Two tubes, 35 mm across and 45 mm between centres, bring water to the head of a pool cleaner, which joins them and leads on to a hose swivel. This piece is the rear half of that head, welded to a front half on the plane midway between the tubes; the front half has locating tongues, 1 mm wide and 1.2 mm high, and the ridges, 0.3 mm high, that melt in the ultrasonic weld. Heights run along the tubes from the mouths of their sockets. At 95.6 mm a swivel collar seats and locks by a quarter turn: its bore is 51.4 mm, and its two lugs, one for each half of the head, reach in to 47.4 mm across; each is 72° long and about 4 mm high, with a notch in its middle. A strap, 25.5 x 5.2 mm, ends 47.8 mm behind the joint plane, with a neck 20 mm wide and 4.2 mm long at 17 mm. Beyond the neck is an arrowhead, 14 mm long, that narrows to 20 mm within 8 mm and to 17 mm at its tip; a slot lets it be pinched to enter from below. The strap pulls with 50 N across and 86 N along itself, the hose with 100 N. A 20 mm ball must pass. Chlorine, sun; 40,000 a year.

Parting the head between the tubes lets every curved passage open toward the joint, so no core is trapped. ASA suits the sun, the tube cement and the weld.

- The socket is 22 mm deep with 0.1 mm for cement and widens by half a degree.
- From the U-bend, openings 28 mm across lead into two side ducts with a 32 mm bore, which the U-bend's roof narrows to about 22 mm. The wall is mostly 2.3 mm, with a bead along the ducts' joint that widens the weld.
- Rebates with 0.1 mm of play take the front shell's tongues.
- The half neck is 47 mm across and 9 mm high. Its ledge stands out to 51 mm and so holds the collar's lug by 1.8 mm; a 2° ramp leads the lug in, a stop ends the turn and a rounded detent holds it.
- Three hoops, 3.4 mm thick and 11 mm apart, take the strap. The middle one drops into the strap's neck and carries the 86 N.

The model, in CadQuery:

```python
"""Head rear shell."""

import math
import cadquery as cq

DRAFT = 0.7
FIT = 0.25                      # play of moulded pieces that move
TUBE_D = 35
TUBE_PITCH = 45
SOCKET_D, SOCKET_DEPTH, CEMENT_GAP = 40, 22, 0.1
TUBE_B = TUBE_PITCH / 2
DUCT_R = 16.5                   # bore beyond the tubes' ends
HOOP_HALF, HOOP_T, HOOP_PITCH, HOOP_OVER, HOOP_R = 16, 3.4, 11, 6.2, 4
HOOPS, HOOP_ROOT_B = 3, TUBE_B + 6
HOOP_SPAN = (HOOPS - 1) * HOOP_PITCH
HEAD_HOOP_Z, HEAD_STRAP_B = 6, 47.8
STRAP_W = 25.5
STRAP_T = 5.2
STRAP_PLAY = 0.2
WAIST_W = 20
HEAD_WALL = 2.3
RIM_D, RIM_Z = 44.4, (3, 10)
BRIDGE_HALF, BRIDGE_Z = 16.5, (3.5, 15)
DOME_FLOOR_Z, DOME_STEP_Z, DOME_Z, DOME_R = 25, 36, 41, 19.6
LOBE_R, LOBE_X, LOBE_Z, LOBE_BEND_R, LOBE_ANGLE = 18.3, 25, 46, 55, 70
OUTLET_R = 14                   # from the U-bend to each side duct
ARCH_Z, ARCH_R, ARCH_TOP_R, ARCH_T = 44, 49.5, 7, 1.7   # the U-bend's roof between the side ducts, which still pass the 20 mm ball
SEAM_H, SEAM_T, SEAM_ARC = 1.3, 1.6, (-112, 39.8)
TONGUE_W, TONGUE_H, TONGUE_PLAY, TONGUE_ARC = 1, 1.2, 0.1, (-95, 32)   # a step inside the seam locates the shells for welding
LIP_L, LIP_W, LIP_Z, LIP_T = 63, 57, 93, 2.6
GUSSET_T, GUSSET_B, GUSSET_Z = 3.2, 28, 70
NECK_D, NECK_BORE, NECK_H = 47, 42, 9
BAYONET_D, BAYONET_X = 51, (-15, 18)          # the ledge on each shell's half of the neck
COLLAR_PLAY = 0.2
LUG_H = 4
LUG_ARC = 72
LUG_RAMP = 2
DETENT_R, DETENT_GRIP = 3, 0.35               # drops into a notch in each lug


def sin(degrees):
    return math.sin(math.radians(degrees))


def cos(degrees):
    return math.cos(math.radians(degrees))


def tan(degrees):
    return math.tan(math.radians(degrees))


def box_corners(x0, x1, y0, y1):
    return [(x0, y0), (x1, y0), (x1, y1), (x0, y1)]


def above(origin, x_dir, normal):
    """All the room on the normal's side of a plane."""
    return cq.Workplane(cq.Plane(origin, x_dir, normal)).box(400, 400, 400, centered=(True, True, False))


def turned(points, angle=360):
    """A body of revolution about z from its (r, z) corners."""
    return cq.Workplane("XZ").polyline(points).close().revolve(angle, (0, 0), (0, 1))


def half_turned(points):
    return turned(points, 180)


def toward_back(points, depth, taper=DRAFT):
    """A convex outline (x, z) on the head's parting, extruded with draft."""
    return cq.Workplane("ZX").polyline([(z, x) for x, z in points]).close().extrude(depth, taper=taper)


def hoop(b):
    """One rib of a bracket for a strap at that offset, drafted toward the strap."""
    root, back = HOOP_ROOT_B, b + HOOP_OVER
    lean, crown = (back - root) * tan(DRAFT), HOOP_HALF * tan(DRAFT)
    rib = (
        cq.Workplane("XY")
        .polyline([(-HOOP_HALF - lean, root), (HOOP_HALF + lean, root), (HOOP_HALF, back - crown), (0, back), (-HOOP_HALF, back - crown)])
        .close()
        .extrude(HOOP_T, both=True)
        .edges("|Z")
        .filter(lambda e: e.Center().y > root + 1 and abs(e.Center().x) > 1)
        .fillet(HOOP_R)
    )
    thick, thin = (HOOP_T + lean) / 2, (HOOP_T - lean) / 2 - 0.1
    side = (
        cq.Workplane("YZ")
        .polyline([(root - 1, -thick), (back + 1, -thin), (back + 1, thin), (root - 1, thick)])
        .close()
        .extrude(HOOP_HALF + 1, both=True)
    )
    return rib.intersect(side)


def dome_section(r, z):
    """A tube's round side, run straight on to the parting."""
    wide, side = r + TUBE_B * tan(DRAFT), (r * cos(DRAFT), TUBE_B + r * sin(DRAFT))
    return (
        cq.Workplane("XY", origin=(0, 0, z))
        .moveTo(-side[0], side[1])
        .lineTo(-wide, 0)
        .lineTo(wide, 0)
        .lineTo(*side)
        .threePointArc((0, TUBE_B + r), (-side[0], side[1]))
        .close()
    )


def level(z, way):
    """The room above a plane across the head at z, which rises (1) or falls (-1) from the parting by the draft."""
    return above((0, 0, z), (1, 0, 0), (0, -way * sin(DRAFT), cos(DRAFT)))


def dome(inset):
    """Half of the U-bend that joins the tubes: its outside, or the room in it."""
    r = DOME_R - inset
    bend = dome_section(r, DOME_Z).revolve(90, (0, 0), (1, 0))
    bend = bend.union(dome_section(r, DOME_Z).extrude(-DOME_Z))
    if inset:
        return bend.intersect(level(DOME_FLOOR_Z + inset, 1))
    bend = bend.union(dome_section(SOCKET_D / 2, DOME_STEP_Z).extrude(-DOME_STEP_Z))
    return bend.intersect(level(DOME_FLOOR_Z, -1))


LOBE_CENTRE_X = LOBE_X - LOBE_BEND_R


def lobe_section(radius):
    return (
        cq.Workplane("XY", origin=(0, 0, LOBE_Z))
        .moveTo(LOBE_X - radius, 0)
        .threePointArc((LOBE_X, radius), (LOBE_X + radius, 0))
        .close()
    )


def lobes(radius, top):
    """Half of each side duct, which rises from beside the U-bend to the neck."""
    right = lobe_section(radius).revolve(LOBE_ANGLE, (LOBE_CENTRE_X, 0), (LOBE_CENTRE_X, -1))
    right = right.union(lobe_section(radius).revolve(90, (0, 0), (-1, 0)))
    right = right.intersect(cq.Workplane("XY").box(100, 100, top, centered=(False, True, False)))
    return right.mirror("YZ", union=True)


def along_seam(inner, outer, start, end, depth, taper):
    """Bands on the parting that follow the side ducts, between two radii of them, with draft on all sides."""
    lean = depth * tan(taper)
    section = [(LOBE_X + inner, 0), (LOBE_X + outer, 0), (LOBE_X + outer - lean, depth), (LOBE_X + inner + lean, depth)]
    bands = []
    for x, a, way in ((LOBE_X, start, 1), (LOBE_CENTRE_X, end, -1)):
        band = (
            cq.Workplane("XY", origin=(0, 0, LOBE_Z))
            .polyline(section)
            .close()
            .revolve(abs(a) + 1, (x, 0), (x, way))
        )
        # The band's end leans in too
        bands.append(band.intersect(above((x, 0, LOBE_Z), (cos(a), 0, sin(a)), (-way * sin(a), -tan(taper), way * cos(a)))))
    return bands[0].union(bands[1]).mirror("YZ", union=True)


LUG_END_X = (BAYONET_D / 2 + COLLAR_PLAY) * sin(LUG_ARC / 2)


def ramp(x):
    """Height of the ramp under the ledge, from the lip."""
    return LUG_H - NECK_D / 2 * tan(DRAFT) - x * tan(LUG_RAMP)


def neck_half():
    """Half of the neck, from the lip up: a ledge with a lead-in, a ramp and an end stop, and a detent under it"""
    r, out, (entry, end), stop = NECK_D / 2, BAYONET_D / 2, BAYONET_X, LUG_END_X + FIT
    ledge = toward_back([(entry, ramp(entry) + 0.8), (entry + 3, ramp(entry + 3)), (end, ramp(end)), (end, NECK_H + 2), (entry, NECK_H + 2)], out + 1)
    ledge = ledge.union(toward_back(box_corners(stop, end, -2, NECK_H + 2), out + 1))
    detent = (
        cq.Workplane("XY", origin=(0, r + COLLAR_PLAY + DETENT_GRIP - DETENT_R, -1))
        .circle(DETENT_R)
        .extrude(LUG_H + 2)
    )
    return (
        half_turned([(0, -1), (out, -1), (out, NECK_H - 1), (out - 2, NECK_H + 1), (0, NECK_H + 1)])
        .intersect(ledge)
        .union(half_turned([(0, -1), (r, -1), (r, NECK_H - 0.8), (r - 1, NECK_H + 1), (0, NECK_H + 1)]))
        .union(detent)
        .cut(level(NECK_H, -1))
    )


def head_outside():
    """A shell before its passages are cored."""
    r, rim, neck = SOCKET_D / 2, RIM_D / 2, LIP_Z + LIP_T
    lip = (
        cq.Workplane("XY", origin=(0, 0, LIP_Z - 1))
        .ellipse(LIP_W / 2, LIP_L / 2)
        .extrude(LIP_T + 2)
        .intersect(above((0, 0, 0), (1, 0, 0), (0, 1, 0)))
        .intersect(level(LIP_Z, 1))
        .cut(level(neck, -1))
        .union(neck_half().translate((0, 0, neck)))
    )
    gusset = (
        cq.Workplane("YZ")
        .polyline([(0, GUSSET_Z), (GUSSET_B, GUSSET_Z), (GUSSET_B - 2.5, GUSSET_Z + 10), (GUSSET_B, LIP_Z + 1), (0, LIP_Z + 1)])
        .close()
        .extrude(GUSSET_T, both=True)
        .intersect(toward_back(box_corners(-GUSSET_T / 2, GUSSET_T / 2, DOME_Z, neck + NECK_H), GUSSET_B + 1))
    )
    socket = turned([(0, 0), (r - 0.4, 0), (r, 0.4), (r, RIM_Z[0]), (rim - 0.8, RIM_Z[0] + 0.5), (rim, RIM_Z[0] + 1.2), (rim, RIM_Z[1] - 2.5), (r, RIM_Z[1]), (r, DOME_FLOOR_Z + 1), (0, DOME_FLOOR_Z + 1)])
    socket = socket.rotate((0, 0, 0), (0, 0, 1), -90).translate((0, TUBE_B, 0))
    # A bridge, hollow from below, joins the sockets, and leaves a gap under the U-bend
    (low, high), cheek = BRIDGE_Z, BRIDGE_HALF - HEAD_WALL
    depth = 12
    grown = depth * tan(1)
    bridge = (
        cq.Workplane("XZ", origin=(0, depth, 0))
        .polyline(box_corners(-BRIDGE_HALF - grown, BRIDGE_HALF + grown, low - grown, high + grown))
        .close()
        .extrude(depth, taper=1)
        .cut(toward_back(box_corners(-cheek, cheek, low - 1, high - HEAD_WALL), depth + 1, 1))
    )
    outside = (
        dome(0)
        .union(socket)
        .union(bridge)
        .union(lobes(LOBE_R, LIP_Z + 1))
        .union(along_seam(LOBE_R - 1, LOBE_R + SEAM_H, *SEAM_ARC, SEAM_T, 3))
        .union(lip)
        .union(gusset)
    )
    for k in range(HOOPS):
        outside = outside.union(hoop(HEAD_STRAP_B).translate((0, 0, HEAD_HOOP_Z + k * HOOP_PITCH)))
    return outside


def arch(inset, y):
    """The U-bend's roof at y, or a line so far inside it: a pointed arch that follows the side ducts."""
    r, reach = ARCH_R - inset, ARCH_R - ARCH_TOP_R
    wide = LOBE_CENTRE_X + r
    angle = math.degrees(math.acos(-LOBE_CENTRE_X / reach))
    mid_x, mid_z = LOBE_CENTRE_X + r * cos(angle / 2), ARCH_Z + r * sin(angle / 2)
    x, z = LOBE_CENTRE_X + r * cos(angle), ARCH_Z + r * sin(angle)
    return (
        cq.Workplane("XZ", origin=(0, y, 0))
        .moveTo(-wide, 0)
        .lineTo(wide, 0)
        .lineTo(wide, ARCH_Z)
        .threePointArc((mid_x, mid_z), (x, z))
        .threePointArc((0, ARCH_Z + reach * sin(angle) + ARCH_TOP_R - inset), (-x, z))
        .threePointArc((-mid_x, mid_z), (-wide, ARCH_Z))
        .close()
        .val()
    )


def arch_block(inset, depth, taper=DRAFT):
    """The room under the arch, from the parting back, with draft."""
    return cq.Workplane(obj=cq.Solid.makeLoft([arch(inset, 0), arch(inset + depth * tan(taper), depth)], True))


def head_passage(past=1.0):
    """The water's way in a shell: U-bend, its two side outlets, the side ducts and the neck"""
    neck = LIP_Z + LIP_T
    throat = half_turned(box_corners(0, NECK_BORE / 2, neck - 1, neck + NECK_H + past)).intersect(level(neck - 0.3, 1))
    bend = dome(HEAD_WALL).intersect(arch_block(ARCH_T, TUBE_PITCH))
    outlet = (
        cq.Workplane("YZ")
        .moveTo(0, LOBE_Z - OUTLET_R)
        .threePointArc((OUTLET_R, LOBE_Z), (0, LOBE_Z + OUTLET_R))
        .close()
        .extrude(LOBE_X, both=True)
    )
    return (
        lobes(LOBE_R - HEAD_WALL, neck + 1)
        .cut(arch_block(0, LOBE_R, -DRAFT))
        .union(bend)
        .union(outlet)
        .union(throat)
    )


def head_bore():
    """The socket for a tube, and the way on into the U-bend."""
    seat = TUBE_D / 2 + CEMENT_GAP
    mouth = seat + SOCKET_DEPTH * tan(0.5)
    bore = turned([(0, -1), (mouth + 0.6, -1), (mouth + 0.6, 0), (mouth, 0.8), (seat, SOCKET_DEPTH), (DUCT_R, SOCKET_DEPTH), (DUCT_R - 0.1, DOME_FLOOR_Z + 5), (0, DOME_FLOOR_Z + 5)])
    return bore.rotate((0, 0, 0), (0, 0, 1), -90).translate((0, TUBE_B, 0))


def strap_slot(start, width):
    """The way for the strap down from that height, wider toward its entry below the head."""
    end, entry = HEAD_HOOP_Z + HOOP_SPAN + HOOP_T, -1
    section = (
        cq.Sketch()
        .rect(width + FIT, STRAP_T + STRAP_PLAY + 2 * (end - start) * tan(0.55))
        .vertices()
        .fillet(0.6)
    )
    return (
        cq.Workplane(cq.Plane((0, HEAD_STRAP_B, start), (1, 0, 0), (0, 0, -1)))
        .placeSketch(section)
        .extrude(start - entry, taper=-0.55)
    )


def head_slot():
    """The way for the strap through a bracket, along z: its full width in the first hoop, its waist in the middle and the last."""
    waist = strap_slot(HEAD_HOOP_Z + HOOP_SPAN + HOOP_T, WAIST_W)
    return waist.union(strap_slot(HEAD_HOOP_Z + HOOP_PITCH / 2, STRAP_W))


def tongues(play):
    """The rebates, with play, for the two tongues of the front shell, which are flush with the side ducts' bores."""
    bore = LOBE_R - HEAD_WALL
    return along_seam(bore - 5 * play, bore + TONGUE_W + play, TONGUE_ARC[0] - 4 * play, TONGUE_ARC[1] + play, TONGUE_H + play, 1)


result = (
    head_outside()
    .cut(head_passage())
    .cut(head_bore())
    .cut(head_slot())
    .cut(tongues(TONGUE_PLAY))
)
```
